- Clamps a copper branch wire onto a breaker's load strap, at up to 40 A.
- The wire runs from 14 AWG to 4 AWG, 5.9 mm across. It enters from the load end, parallel to the strap.
- Datum: the back wall of the case pocket. The tinned copper strap, 6.2 mm wide and 1.5 mm thick, starts 3.7 mm in front of it.
- The pocket is 19.4 mm from back to front, 10.4 mm along the wire and 9.7 mm wide.
- An M6 set screw, 10 mm long, is turned from the front with 4 N m and presses the wire onto the strap.
- Indoor panel, warm in service; the joint must not corrode or work loose.
- 1.2 million a year.

At 4 N m the screw presses with about 4 / (0.2 × 0.006) = 3.3 kN. A closed ring round wire and strap keeps that force inside the lug and off the case.

The ring has the same section all along the wire, so it is sawn in 10 mm lengths from a hollow extrusion of aluminium 6061-T6, then drilled and tapped. Tin plating suits it to the copper.

The window is 6.4 × 8 mm. With the strap in it, 6.5 mm of height remains for the 5.9 mm wire. Side walls of 1.4 mm keep the lug 9.2 mm wide, inside its pocket. Together they carry 3.3 kN on 28 mm², about 120 MPa, which leaves half the alloy's strength for bending at the corners.

The front is 7.5 mm thick, 1.25 thread diameters. On 14 AWG, with the screw furthest in, 5 mm of thread still holds.

The part in FreeCAD (millimetres):

```python
"""Lug. X runs from its back, 0.2 mm in front of the pocket's back wall, to its front; Z runs along the wire."""

import FreeCAD as App
import Part
from FreeCAD import Vector

LUG = (19, 10, 9.2)
LUG_WINDOW = (8, 6.4)
LUG_BACK = 3.5
LUG_THREAD = LUG[0] - LUG_BACK - LUG_WINDOW[0]

lug = Part.makeBox(LUG[0], LUG[2], LUG[1], Vector(0, -LUG[2] / 2, -LUG[1] / 2))
lug = lug.makeFillet(0.5, [e for e in lug.Edges if e.BoundBox.ZLength > LUG[1] / 2])

window = Part.makeBox(LUG_WINDOW[0], LUG_WINDOW[1], LUG[1] + 2,
                      Vector(LUG_BACK, -LUG_WINDOW[1] / 2, -LUG[1] / 2 - 1))
hole = Part.makeCylinder(3, LUG_THREAD + 1, Vector(LUG[0], 0, 0), Vector(-1, 0, 0))  # M6

result = lug.cut(window).cut(hole)
Part.show(result)
```
